A dry vacuum pump needs a one-way valve flap that air opens and its own spring closes.
- Port: 10 mm diameter in a flat aluminium seat, its centre 28 mm from an M3 fixing screw.
- Pocket: 14.2 mm wide with a round end, starting 5.1 mm behind the screw. Round the port it opens to 18 mm diameter.
- A stop is clamped on top by the same screw. It lets the flap lift 4°, starting 5 mm from the screw.
- Shut, the flap holds 0.1 MPa over the port.
- It opens and shuts 1,400 times a minute for thousands of hours, in dry air at about 80 °C.
- The pocket must keep it over the port, as there is only one screw.
- 40,000 a year.

Hundreds of millions of cycles ask for low stress and clean edges. The reed is stamped from 0.15 mm stainless spring steel 301 and polished.

Shut, it spans a 5 mm radius hole: 1.24 x 0.1 x 5²/0.15² = 138 MPa. Open, it lifts 23 x sin 4° = 1.6 mm at the port, and bending at the root is about 3 x 190,000 x 0.15 x 1.6/(2 x 23²) = 130 MPa. Both are low for spring steel.

It is 14 mm wide, so it overlaps the port by 2 mm all round and has 0.1 mm each side in the pocket, which stops it from turning about its screw. Both ends are full half circles, which fit the milled pocket and leave no corner to crack. The 3.2 mm hole clears the M3 screw. The blank is flat and the same on both faces, so it cannot go in upside down.

The model, in CadQuery:

```python
"""Reed."""

import cadquery as cq

REED_L = 28
REED_W = 14
REED_T = 0.15
REED_ROOT = 5
REED_HOLE = 3.2


def reed_outline(width):
    """Round at both ends; the screw is at the origin and the port at REED_L."""
    root = REED_W / 2 - REED_ROOT
    return (
        cq.Workplane("XY")
        .pushPoints([((root + REED_L) / 2, 0)])
        .slot2D(REED_L - root + width, width)
    )


thickness = REED_T

blank = (
    reed_outline(REED_W)
    .extrude(thickness)
    .moveTo(0, 0)
    .circle(REED_HOLE / 2)
    .cutThruAll()
)

result = blank
```
